The fixed rear part of a printer's hood needs its back and side walls in one piece, 1600 mm wide and 287.5 mm high, with a separate roof welded in at the top and a 4 mm seam to the next hood part, whose middle lies 455 mm in front of the rear face. It stands on sponge strips 29 mm wide at the back and 27 mm at the sides, and is held by M5 screws 786 mm each side of the middle, 80 and 380 mm in front of the rear face, each through a spacer 10 mm across and 4.5 mm high that carries the part and keeps the strips from being crushed; it comes off for craning. A filter cassette of 196.4 x 156.4 mm is changed from behind, centred 350 mm to the right seen from there and 157.5 mm up, in a 3 kg box with 22 mm flanges left and right inside the wall, under a cover with holes on 160 x 184 mm (width x height); the air inside reaches 70 °C, and 150 are made a year.

Three walls from one sheet leave no joint at the two visible rear corners. The part is 1.5 mm DC01, laser-cut and folded into a U, with side walls 453 mm long that end at the seam.

Lips 30 mm wide are folded inward along the bottom. They cover the 29 and 27 mm sponge strips, stiffen the lower edges and take the four M5 screws through 5.5 mm holes, out of sight from outside. The lips stop 45 mm from the rear corners, with 2 mm reliefs, so that they don't cross the upright bends.

The filter's opening is 198 x 158 mm, which gives the cassette 0.8 mm of play on each side. The cover comes off at each filter change, and 1.5 mm sheet can't hold an M5 thread, so there are four 6.4 mm holes for pressed-in nuts. They sit above and below the opening, because the box's flanges occupy both sides.

CAD program (FreeCAD, mm):

```python
"""Hood rear. With the opening for the filter"""

import math

import FreeCAD as App
import Part
from FreeCAD import Vector

WIDTH, DEPTH, HEIGHT = 1600, 1400, 1650
SIDE, BACK = WIDTH / 2, DEPTH / 2
T = 1.5
RELIEF, BEND_LEG = 2, 10  # beside a flange, and how far its bend runs into the wall
SEAM = 4
LIP = 30
CLEAR = {3: 3.4, 4: 4.5, 5: 5.5, 6: 6.6}  # clearance holes, ISO 273 medium
CLINCH_HOLE = 6.4
FRAME_TOP = 1358
SKIN_Z1 = FRAME_TOP + T
SIDE_SCREW_X = 786
REAR_SCREWS = (320, 620)
HOOD_SEAL_T = 3
HOOD_Z = SKIN_Z1 + HOOD_SEAL_T
HOOD_H, HOOD_SEAM_Y = HEIGHT - HOOD_Z, 245
HOOD_END = BACK - HOOD_SEAM_Y - SEAM / 2
LIP_SETBACK = 45
FILTER_BOX = (200, 160, 96)
FILTER_AT = (-350, 1520)
FILTER_SCREWS = (160, 184)
XP = Vector(1, 0, 0)
YP = Vector(0, 1, 0)
UP = Vector(0, 0, 1)
BOTH = (-1, 1)


def four(a, b, u=0, v=0):
    """The corners of a rectangle a by b about (u, v)."""
    return [(u + i * a / 2, v + j * b / 2) for i in BOTH for j in BOTH]


def drill(shape, d, depth, points, way=UP):
    return shape.cut([Part.makeCylinder(d / 2, depth, p, way) for p in points])


def outline(corners):
    """A closed outline; the number with each point rounds that square corner."""
    edges = []
    for (o, _), (p, r), (q, s) in zip(corners[-1:] + corners[:-1], corners, corners[1:] + corners[:1]):
        back, on = (o - p).normalize(), (q - p).normalize()
        if r:
            middle = p + (back + on) * (r * (1 - math.sqrt(0.5)))
            edges.append(Part.Arc(p + back * r, middle, p + on * r).toShape())
        edges.append(Part.LineSegment(p + on * r, q - on * s).toShape())
    return Part.Face(Part.Wire(edges))


def fold(path, way, t=T):
    """Sheet with square bends, which lies on the inside of the path."""
    ways = [(b - a).normalize() for a, b in zip(path, path[1:])]
    shifts = [ways[1], *(b - a for a, b in zip(ways, ways[1:])), ways[-2] * -1]
    far = [p + s * t for p, s in zip(path, shifts)]
    near_bends, far_bends = [(p, 2 * t) for p in path[1:-1]], [(p, t) for p in far[1:-1]]
    corners = [(path[0], 0), *near_bends, (path[-1], 0), (far[-1], 0), *far_bends[::-1], (far[0], 0)]
    return outline(corners).extrude(way)


def flange(wall, path, way, t=T):
    """One bend that ends inside a wall's edge, with a relief at each end."""
    along = Vector(way).normalize()
    start = path[1] - along * RELIEF
    a, b = [(p - path[1]).normalize() * (2 * t + 1) for p in (path[0], path[2])]
    square = Part.makePolygon([start + a + b, start - a + b, start - a - b, start + a - b, start + a + b])
    relief = Part.Face(square).extrude(way + along * (2 * RELIEF))
    return wall.cut(relief).fuse(fold(path, way, t)).removeSplitter()


def hood_wall(end_lip, side_lip):
    """An end of the hood: its face lies on y = 0 and its sides run toward +y."""
    path = [Vector(-SIDE, HOOD_END, 0), Vector(-SIDE, 0, 0), Vector(SIDE, 0, 0), Vector(SIDE, HOOD_END, 0)]
    wall = fold(path, UP * HOOD_H)
    x0 = LIP_SETBACK - SIDE
    path = [Vector(x0, 0, BEND_LEG), Vector(x0, 0, 0), Vector(x0, end_lip, 0)]
    wall = flange(wall, path, XP * (WIDTH - 2 * LIP_SETBACK))
    for s in BOTH:
        path = [
            Vector(s * (SIDE - side_lip), LIP_SETBACK, 0),
            Vector(s * SIDE, LIP_SETBACK, 0),
            Vector(s * SIDE, LIP_SETBACK, BEND_LEG),
        ]
        wall = flange(wall, path, YP * (HOOD_END - LIP_SETBACK))
    return wall


x, z = -FILTER_AT[0], FILTER_AT[1] - HOOD_Z
hood = hood_wall(LIP, LIP)
hood = drill(hood, CLEAR[5], T, [Vector(s * SIDE_SCREW_X, BACK - y, 0) for s in BOTH for y in REAR_SCREWS])
width, height = FILTER_BOX[0] - 2, FILTER_BOX[1] - 2
hood = hood.cut(Part.makeBox(width, T, height, Vector(x - width / 2, 0, z - height / 2)))
hood = drill(hood, CLINCH_HOLE, T, [Vector(u, 0, v) for u, v in four(*FILTER_SCREWS, x, z)], YP)

result = hood.removeSplitter()
Part.show(result)
```
